Needed: a part that supports the front end of a hand-turned shaft and gives its lock something to grip. Distances run outward from the frame's outer face.

- Shaft: 19.99 mm seat with a 6 × 6 × 22 key centred at +17, and a 24.9 mm shoulder at −4.
- Frame: a recess with its floor at −4, round a 30 mm hole.
- Housing: a greased steel bore of 95 mm H7 from −3 to +29.3, closed there except for a 40 mm opening.
- A handle hub is clamped against the part at +38.
- A brass pad, 8 mm across, presses inward at +23 with about 6 kN. The shaft must then hold 16 N·m with a margin of two or more, at a friction of 0.1.
- The part must locate the shaft endwise with 0.1 to 0.5 mm of play.
- 500 a year, hand speed only.

The hold grows with the radius at which the pad presses, so I use the whole bore. Pinched between pad and bore, a 95 mm drum holds 2 × 0.1 × 6 kN × 47.5 mm = 57 N·m, over three times the need. The same rim then serves as the shaft's bearing: at 94.94 mm it runs with 0.06 mm of play.

Ductile iron suits both duties, as its graphite helps it slide on greased steel and it won't crack under the pad. It is turned from cast bar, rim and bore in one chucking, and the keyway is broached right through.

The rim is 24 mm wide, from +5 to +29, so the pad lies fully on it. A 38 mm boss, 42 mm long in all, reaches from the frame's recess through the housing's opening to the hub. Its back face and the rim's front face set the end play at 0.3 mm. The drum is the same on both sides, so it can't be fitted the wrong way round.

The part in build123d (millimetres):

```python
"""Lock drum. The shaft's front journal, held endwise between frame and housing. The lock pinches it between the pad and the housing's bore.

z = 0 is the drum's middle, 17 mm outward of the frame's outer face.
"""

from build123d import *

RUN = 0.06
EDGE, LEAD = 0.5, 1  # chamfers: broken edge, lead-in
KEY_W = 6
KEYWAY = 2.8
DRUM_D, DRUM_W, DRUM_BOSS_D, DRUM_L = 95, 24, 38, 42  # holds 57 N m under the pad's 6 kN; 16 are needed
SEAT_D = 20


def half_section(*corners):
    """Sketch of a turned piece; a corner is (diameter, z) or (diameter, z, chamfer)."""
    with BuildSketch(Plane.XZ) as half:
        Polygon(*[(d / 2, z) for d, z, *_ in corners], align=None)
        for d, z, size in (corner for corner in corners if len(corner) == 3):
            chamfer(half.vertices().sort_by_distance((d / 2, z))[0], size)
    return half.sketch


def keyed_bore():
    with BuildSketch() as bore:
        Circle(SEAT_D / 2)
        Rectangle(KEY_W, SEAT_D / 2 + KEYWAY, align=(Align.CENTER, Align.MIN))
    return bore.sketch


rim = DRUM_D - RUN
with BuildPart() as drum:
    revolve(half_section((SEAT_D, 0), (rim, 0), (rim, DRUM_W / 2, LEAD), (DRUM_BOSS_D, DRUM_W / 2),
                         (DRUM_BOSS_D, DRUM_L / 2, EDGE), (SEAT_D, DRUM_L / 2, EDGE)))
    extrude(keyed_bore(), DRUM_L, mode=Mode.SUBTRACT)
    mirror(about=Plane.XY)

result = drum.part
```
